This piece carries a reciprocating high-pressure water pump and its valves on two frame rails, and holds the guard that covers them. Take the centre of its four M5 frame holes, 234 x 200 mm apart, as zero. The 7.5 kg pump stands at (-45, -20.5) on four M4 screws in a 90 square. Three valves of 0.52 kg stand at (-70, 104.5), (10, 104.5) and (80, 1.5), each on two M4 screws 20 apart across the rails. The guard's two side sheets are 268 apart and take M3 screws 33 above the rails, at -80.5 and 99.5 along them. With its gauges, air valve and regulator the guard weighs about 5.3 kg. Water may drip on it, the pump shakes, and 40 are built a year.

The pump and valves weigh 9 kg and span 234 between the rails. With all of it in mid-span, a flat 1.52 sheet would sag about 1.6 mm, and it would flutter with each stroke. Folding up all four edges by 42 puts deep flanges across the span, and the bending stress in the section as a whole falls to about 3 MPa. The floor between the flanges is still flat sheet, held at its edges. With the whole 89 N on the pump's 110 square foot in its middle, it bends at 0.84 x 89 / 1.52² = 32 MPa and dips by up to 1 mm. So it still gives a little with the strokes, but stays far below the 205 MPa at which 304 yields.

The same edges serve the guard. At 268 outside they fill the space between its sides, and M3 threads tapped straight into them take its screws at 33 up, so no brackets are needed. A thread in 1.52 sheet is only three turns, but the guard's 5.3 kg puts only about 13 N on each of the four, which they hold easily.

The material is 304, laser cut and folded, with no finish to chip under dripping water. The corners stay open, which saves welding; the tray therefore doesn't hold a leak. Screws for pump and valves come from below through 4.5 holes.

CAD program (FreeCAD, mm):

```python
"""Pump tray. The origin is the middle of the sheet's underside, which lies on the rails. The centre of the frame holes, the brief's zero, is at y = -9.5."""

import FreeCAD as App
import Part
from FreeCAD import Vector


def about(size, middle=0):
    return middle - size / 2, middle + size / 2


def grid(us, vs):
    return [(u, v) for u in us for v in vs]


SKIN = 1.52
CORNER_RELIEF = 4 * SKIN + 0.6  # by which a flange is shorter than its side of a pan
CLEAR = {3: 3.4, 4: 4.5, 5: 5.5, 6: 6.6, 8: 9}
DEPTH = 915
MID_Y = DEPTH / 2
UNIT_SCREWS = grid(about(20), [0])  # two M4 in the back of each small unit
PUMP_RAIL_X, PUMP_TRAY, PUMP_TRAY_Y = (1098, 1376), (268, 270, 42), 467
PUMP_RAIL_HOLE = 16
PUMP_TRAY_SCREWS = about(200)
PUMP_AT = (-45, -30)
PUMP_SCREWS = grid(about(90), about(90))
GUARD_SCREWS = grid(about(180), [33])
JET_VALVES_AT, DUMP_VALVE_AT = grid((-70, 10), [95]), (80, -8)


def block(width, length, bottom, top, radius):
    """A block along Y, centred on the Z axis, with its two bottom edges along Y rounded."""
    box = Part.makeBox(width, length, top - bottom, Vector(-width / 2, -length / 2, bottom))
    edges = [
        e for e in box.Edges
        if abs(e.CenterOfMass.z - bottom) < 1e-6 and abs(e.CenterOfMass.y) < 1e-6
    ]
    return box.makeFillet(radius, edges)


def channel(width, length, depth, t=SKIN):
    """A folded U along Y: its outside lies on z = 0, and both legs end at depth."""
    outside = block(width, length, 0, depth, 2 * t)
    inside = block(width - 2 * t, length, t, depth, t)
    return outside.cut(inside)


def drill(shape, d, span, centres, axis="Z"):
    holes = []
    for u, v in centres:
        if axis == "X":
            start, direction = Vector(span[0], u, v), Vector(1, 0, 0)
        else:
            start, direction = Vector(u, v, span[0]), Vector(0, 0, 1)
        holes.append(Part.makeCylinder(d / 2, size_of(span), start, direction))
    return shape.cut(holes)


def pan(width, length, depth):
    """A sheet on z = 0 with its four edges folded up, and open corners."""
    sides = channel(width, length - CORNER_RELIEF, depth)
    ends = channel(length, width - CORNER_RELIEF, depth)
    ends = ends.rotated(Vector(0, 0, 0), Vector(0, 0, 1), 90)
    return sides.fuse(ends).removeSplitter()


def size_of(span):
    return span[1] - span[0]


def shifted(points, by):
    return [(u + by[0], v + by[1]) for u, v in points]


SHEET = (0, SKIN)
PUMP_BOLT_X = (PUMP_RAIL_X[0] + PUMP_RAIL_HOLE, PUMP_RAIL_X[1] - PUMP_RAIL_HOLE)
PUMP_TRAY_BOLTS = shifted(grid(about(size_of(PUMP_BOLT_X) - 12), PUMP_TRAY_SCREWS), (0, MID_Y - PUMP_TRAY_Y))
PUMP_UNIT_SCREWS = shifted(PUMP_SCREWS, PUMP_AT) + [
    screw for centre in (*JET_VALVES_AT, DUMP_VALVE_AT) for screw in shifted(UNIT_SCREWS, centre)
]

part = pan(*PUMP_TRAY)
part = drill(part, CLEAR[5], SHEET, PUMP_TRAY_BOLTS)
part = drill(part, CLEAR[4], SHEET, PUMP_UNIT_SCREWS)
part = drill(part, 3, about(PUMP_TRAY[0]), GUARD_SCREWS, "X")

result = part
Part.show(result)
```
